- A camera looks through this part at the seabed.
- It drops into a bore of 34.5 and rests on a flat ledge. The ledge runs from the bore inward to 30 across.
- Inside the ledge lies an O-ring, 24.5 bore and 2.5 thick, standing 0.5 proud.
- A threaded ring with a 24 opening, 7 thick, holds the part down. Ledge to outer skin: 17.
- Sea at 3.1 MPa on the outside, air behind, for hours at a time.
- One per vehicle, five vehicles a year.

A flat disc is enough, because the camera needs only a clear view through 24 mm. Cast acrylic is clear, cheap to turn at this number, and bears evenly on a metal ledge.

Thickness is the real choice. The disc spans 30 mm, freely supported: 1.26 × 3.1 × (15/8)² = 14 MPa at 8 mm. At 5 mm it would be 35, too much for acrylic that is loaded for hours. With the 7 mm ring on top, the stack ends 2 below the skin.

The diameter is 34.2, so it drops past the ring's thread with 0.15 a side. Both edges are chamfered by 0.5, since a sharp edge in acrylic chips and starts cracks. Both faces are polished; the inner one is also the O-ring's sealing face.

CAD program (CadQuery, mm):

```python
"""Window."""

import cadquery as cq

WINDOW_THREAD = 36
WINDOW_PITCH = 1.5
WINDOW_THICK = 8

WINDOW_R = (WINDOW_THREAD - WINDOW_PITCH) / 2 - 0.15

window = (
    cq.Workplane("XY")
    .circle(WINDOW_R)
    .extrude(WINDOW_THICK)
    .edges("%CIRCLE")
    .chamfer(0.5)
)

result = window
```
